Six small gears share the load in the two planetary stages of a hand prosthesis, three to a stage.

- They mesh with a 9-tooth sun (module 0.3, profile shift +0.4) and a 63-tooth ring gear (shift -0.4), both with 20° teeth.
- Each turns on a hardened 3 mm pin, 5.4 mm from the stage's axis; the pins are 120° apart. A pin stands 2.5 mm out of its carrier, and the last 0.3 mm of that is chamfer.
- Axial room: 2.7 mm between flat steel or aluminium faces.
- Load in the slower stage: the sun brings 74 N mm, which is 18 N on each tooth contact and 36 N on the pin.
- Speed on the pin: up to about 3,100 rpm in the faster stage.
- Greased for life. Either face may point up.
- 6,000 a year.

Sun and ring leave little choice in the teeth: (63 - 9) / 2 = 27, and a shift of -0.4 offsets the sun's +0.4, so the centre distance stays at 5.4 mm. The tips come to 8.46 mm, and neighbouring pins are 9.35 mm apart, so the gears clear each other.

The width is free. I take 2.5 mm, which leaves 0.2 mm of the room as play. The pin has 2.2 mm of full diameter, and with the gear at the far end of its play 2 mm of that bears: 36 N / (3 x 2 mm) = 6 MPa. That is low enough to run straight on the steel, without a bush.

With 6,000 a year, blanks are hobbed in a stack on an arbor. The steel is 16MnCr5, case-hardened for the teeth and the bore. Hardening moves the bore, so it is ground afterwards to 3.03 mm, 0.03 mm over the pin. Both faces are plain, so the gear can't go in the wrong way round.

The part in FreeCAD (millimetres):

```python
"""Planet."""

import math
import FreeCAD as App
import Part
from FreeCAD import Vector

DOWEL_D = 3
PLANET_GEAR = (0.3, 27, -0.4, 0.03)
PLANET_W = 2.5
PLANET_PLAY = 0.03


def polar(radius, angle):
    return Vector(radius * math.cos(math.radians(angle)), radius * math.sin(math.radians(angle)), 0)


def tip_d(gear):
    return gear[0] * (gear[1] + 2 + 2 * gear[2])


def gear_face(gear):
    """Involute teeth of 20 degrees, the first one on +x."""
    module, teeth, shift, backlash = gear
    pressure, pitch = math.radians(20), module * teeth / 2
    root, tip = tip_d(gear) / 2 - 2.25 * module, tip_d(gear) / 2
    base, thick = pitch * math.cos(pressure), module * (math.pi / 2 + 2 * shift * math.tan(pressure)) - backlash

    def involute(angle):
        return math.tan(angle) - angle

    def half(r):
        return math.degrees(thick / (2 * pitch) + involute(pressure) - involute(math.acos(min(base / r, 1))))

    def flank(middle, side):
        """The radial foot and the involute of one side of a tooth, from the root outwards."""
        curve = Part.BSplineCurve()
        curve.interpolate([polar(r, middle + side * half(r)) for r in radii])
        foot = Part.LineSegment(*(polar(r, middle + side * half(base)) for r in (root, base)))
        return [foot.toShape(), curve.toShape()]

    radii = [base + (tip - base) * part for part in (0, 0.15, 0.4, 0.7, 1)]
    edges = []
    for middle in (360 * k / teeth for k in range(teeth)):
        edges += flank(middle, -1)
        edges.append(Part.Arc(*(polar(tip, middle + side * half(tip)) for side in (-1, 0, 1))).toShape())
        edges += reversed(flank(middle, 1))
        edges.append(Part.Arc(*(polar(root, middle + turn) for turn in (half(root), 180 / teeth, 360 / teeth - half(root)))).toShape())
    return Part.Face(Part.Wire(edges))


piece = gear_face(PLANET_GEAR).extrude(Vector(0, 0, PLANET_W))
piece = piece.cut(Part.makeCylinder((DOWEL_D + PLANET_PLAY) / 2, PLANET_W))

result = piece
Part.show(result)
```
